- In a robot's spring balancer, this piece passes the force of two nested compression springs to a pull rod.
- Datum: the outer spring's seat, z = 0, with the springs on the + side.
- Outer spring: 282 mm outside, 218 inside, up to 35 kN. Inner spring: 208 outside, 160 inside, up to 21 kN, seated at z = 8. Both must be kept central.
- Rod: 60 mm thick, with a shoulder at z = 75. From there a 24 mm end runs back to z = 12 and takes an M24 nut, 36 mm across flats and 21.5 mm high, tightened to 400 N m.
- It moves 140 mm inside a 292 mm bore, which it must not touch. A cover closes the bore at z = −35.
- Greased and enclosed; 30 a year.

The rod's end stops at z = 12, ahead of the outer spring's seat, so the piston is a dished shape: a flange for the springs, and a hub that runs forward inside them to the rod's shoulder. The nut sits in a 64 mm pocket from behind, wide enough for a socket, and nothing stands out toward the cover.

The flange is 280 mm across, which leaves 6 mm all round in the bore, and 22 mm thick at its rim. Two steps centre the springs: a land of 215 mm inside the outer one, and a spigot of 157 mm inside the inner one. They also thicken the flange inward to 42 mm, where bending is greatest, at roughly 35 MPa under 56 kN.

Between nut and shoulder 37 mm of solid steel is clamped. All of it is round, so it is turned from a sawn slice of C45. In grease it needs no coating.

The part in OpenSCAD (millimetres):

```openscad
// Balancer piston. The outer spring's seat, the brief's z = 0, lies at z = -160 here.

$fn = 360;

piston_face = -160;
rod_back = -85;

// a land centres the outer spring at each end, and a spigot the inner one
spring_land = 8;
spring_spigot = 20;
rod_nut_face = -122;

outer_spring_wire = 32;
outer_spring_outer = 282;
inner_spring_wire = 24;
inner_spring_outer = 208;

land_r = outer_spring_outer / 2 - outer_spring_wire - 1.5;
spigot_r = inner_spring_outer / 2 - inner_spring_wire - 1.5;

// The steps that centre the two springs, from outside inward; they rise toward s.
function spring_seats(floor, s) = [
    [land_r, floor],
    [land_r - 1, floor + s * spring_land],
    [spigot_r, floor + s * spring_land],
    [spigot_r - 1, floor + s * spring_spigot]
];

piston_profile = concat(
    [
        [12.25, rod_nut_face],
        [32, rod_nut_face],
        [32, piston_face - 22],
        [138, piston_face - 22],
        [140, piston_face - 20],
        [140, piston_face]
    ],
    spring_seats(piston_face, 1),
    [
        [52, piston_face + spring_spigot],
        [44, rod_back],
        [12.25, rod_back]
    ]
);

module piston() {
    rotate_extrude()
        polygon(piston_profile);
}

piston();
```
